- Outer upright wall of the right-hand box beam of a rail cart; 40 a year.
- Datum: mid-length, on the beam's bottom flange. Positive is toward the rear.
- The deck's underside is 295.5 mm up. At ±1,195 mm the plates over the wheels continue the wall; a 9.5 mm rib covers each joint.
- A cable tube of 32 mm outside diameter passes through at -905 mm, centred 135.2 mm up.
- A pocket, a charging socket and a cable clip are held from outside by M6 screws, all 180.2 mm up, at -1,095, -1,053, -987, -965 and -891 mm.
- The beam's inside can't be reached once it is closed.
- The beam spans 2,770 mm between axles. It carries 4.9 kN at mid-span and 2.9 kN spread along it, shared by two webs.

This wall takes half of a 4.4 kN m moment. Over its full 295.5 mm height, 3.4 mm of S235 has a section modulus of 49,800 mm³, so it sees 44 MPa even if flange and deck give no help. The depth does the work and the sheet can stay thin.

I laser cut it as a plain rectangle 2,390 mm long, so both end joints fall behind the ribs. All holes come in the same cut.

The tube's hole is 33 mm, set 0.5 mm low so that the tube lies against its upper side. The five screw holes are 8 mm rather than M6 clearance. They take the collars of weld nuts on the inside, because nobody can hold a loose nut in a closed beam and 3.4 mm is little for a tapped M6 thread. None of the holes is at mid-span, where the moment peaks.

The model, in CadQuery:

```python
"""Pocket web, drawn lying flat: X runs toward the rear, Y up from the beam's bottom flange, Z out of the beam. The constants give heights from the floor."""

import cadquery as cq

WEB_T = 3.42
PLATE = 4.76
DECK_Z = 380
UNDER = DECK_Z - PLATE
WELD_NUT = {6: (11, 5, 8), 12: (19, 10, 14.8)}
BEAM_Z = 75
LEDGE_Z = BEAM_Z + PLATE
RIB_Y = 1195  # the webs are joined to their cheeks behind the lifting ribs
CONDUIT_D = 32
TUBE_PLAY = 0.5  # a tube lies against the deck's side of its hole
CABLE_HOLE = CONDUIT_D + 2 * TUBE_PLAY
SLEEVE_Y, SLEEVE_Z = -905, 215
POCKET_Y = -993
POCKET_SCREW_Y = 102
POCKET_SCREW_Z = 260
SOCKET_Y = -1020
SOCKET_EAR = 33
LEAD_CLIP_Y = -965


def make_beam_web():
    return cq.Workplane("XY").box(2 * RIB_Y, UNDER - LEDGE_Z, WEB_T, centered=(True, False, False))


POCKET_HOLES = [(y, POCKET_SCREW_Z) for y in (POCKET_Y - POCKET_SCREW_Y, POCKET_Y + POCKET_SCREW_Y, SOCKET_Y - SOCKET_EAR, SOCKET_Y + SOCKET_EAR, LEAD_CLIP_Y)]


def make_sleeve_web():
    return (
        make_beam_web()
        .faces(">Z")
        .workplane(origin=(0, 0, 0))
        .pushPoints([(SLEEVE_Y, SLEEVE_Z - TUBE_PLAY - LEDGE_Z)])
        .hole(CABLE_HOLE)
    )


result = (
    make_sleeve_web()
    .faces(">Z")
    .workplane(origin=(0, 0, 0))
    .pushPoints([(y, z - LEDGE_Z) for y, z in POCKET_HOLES])
    .hole(WELD_NUT[6][2])
)
```
